- Job: a round push key on the face of a toy's remote, for take-off and for headless mode.
- Datum: the outer face of the shell, which is 1.5 mm thick there. The hole is 10.5 mm across.
- Behind the hole a tactile switch stands on the circuit board. Its 3.5 mm plunger ends 2.5 mm below the datum, moves 0.25 mm and takes 1.6 N. The switch's body begins 12 mm below.
- Assembly: the shell lies face down, the key is dropped in, and the board with its switch comes down on it. No glue, no screws.
- In use it must not fall out, jam or rattle off its plunger.
- It should be easy to find by touch.
- Demand: 400,000 a year.

Dropped in loose and trapped by the board, the key needs no fastening, only a rim. I mould it in ABS: 10 mm across, which leaves 0.25 mm of play in the hole, and 6 mm high. It stands 1.6 mm proud, with a rounded edge, so the thumb finds it.

The rim is 11.4 mm across, 0.45 mm wider than the hole on each side, and sits 0.4 mm below the shell's inner face. The key can therefore rise only 0.4 mm, while the plunger reaches 1.9 mm into its socket, so the two never part. The socket has 0.16 to 0.17 mm of play all round and a chamfered mouth that finds the plunger as the board comes down.

A solid button of this size would sink on its visible face. So it is hollow, with a 1 mm skirt, a 1.4 mm roof and a tube in the middle for the plunger.

The tube must not spoil the face either. If a 6 mm tube's bore narrowed to 2 mm above the plunger, to give it a seat, the wall would be 2 mm thick where it meets the 1.4 mm roof, and a ring would be likely to sink there. So the bore runs up to the roof at 3.8 mm, and the tube is 5.4 mm across there, which leaves a wall of 0.8 mm. The plunger pushes on two crossed ribs in the bore, which end 1.9 mm above the mouth. They are 0.6 mm thick at the roof, so even their crossing measures only 0.85 mm from corner to corner.

CAD program (FreeCAD, mm):

```python
"""Large key, face up. z = 0 is the end of its skirt, 4.4 mm below the shell's outer face.

FACE_Z (that outer face) and PANEL_Z (top of the circuit board) count from the plane where the remote's two shells meet.
"""

import math
import FreeCAD as App
import Part
from FreeCAD import Vector

DRAFT = 1  # on plastic walls
LEAD_IN = 0.3
FACE_Z = 11
LARGE_KEY_D = 10
KEY_PROUD = 1.6
KEY_H = 6
KEY_RIM = 0.7
KEY_RIM_H = 2.5
PLUNGER_PLAY = 0.15
PANEL_Z = -4.5
TACT_H = 13
TACT_KNOB_D = 3.5
SEAT_RIB = 0.6  # thickness at the roof; thin, so that the face won't sink where two cross


def lean(height, angle=DRAFT):
    return height * math.tan(math.radians(angle))


def post(d, z0, z1, angle=DRAFT):
    """A round boss or core pin, d across at z0, drafted toward z1."""
    height = abs(z1 - z0)
    return Part.makeCone(d / 2, d / 2 - lean(height, angle), height, Vector(0, 0, z0), Vector(0, 0, z1 - z0))


d = LARGE_KEY_D

seat = PANEL_Z + TACT_H - (FACE_Z + KEY_PROUD - KEY_H)  # where the plunger ends
seat_half = SEAT_RIB / 2 - lean(KEY_H - 1.4 - seat, DRAFT / 2)

key = post(d, 0, KEY_H)
key = key.makeFillet(0.8, [e for e in key.Edges if e.CenterOfMass.z > KEY_H - 0.01])
key = key.fuse(post(d + 2 * KEY_RIM, 0, KEY_RIM_H)).removeSplitter()
key = key.cut(post(d - 2, 0, KEY_H - 1.4))
key = key.fuse(post(TACT_KNOB_D + 1.9, KEY_H - 1.4, 0)).removeSplitter()
key = key.cut(post(TACT_KNOB_D + 2 * PLUNGER_PLAY + 0.05, 0, KEY_H - 1.4, DRAFT / 2))

# two crossed ribs for the plunger to push on; their ends run into the tube's wall
reach = TACT_KNOB_D / 2 + 0.4
profile = Part.makePolygon([
    Vector(-seat_half, -reach, seat),
    Vector(seat_half, -reach, seat),
    Vector(SEAT_RIB / 2, -reach, KEY_H - 1.4),
    Vector(-SEAT_RIB / 2, -reach, KEY_H - 1.4),
    Vector(-seat_half, -reach, seat),
])
rib = Part.Face(profile).extrude(Vector(0, 2 * reach, 0))
ribs = rib.fuse(rib.rotated(Vector(0, 0, 0), Vector(0, 0, 1), 90)).removeSplitter()
key = key.fuse(ribs).removeSplitter()

key = key.cut(Part.makeCone(TACT_KNOB_D / 2 + PLUNGER_PLAY + LEAD_IN, TACT_KNOB_D / 2, LEAD_IN + PLUNGER_PLAY))

result = key.removeSplitter()
Part.show(result)
```
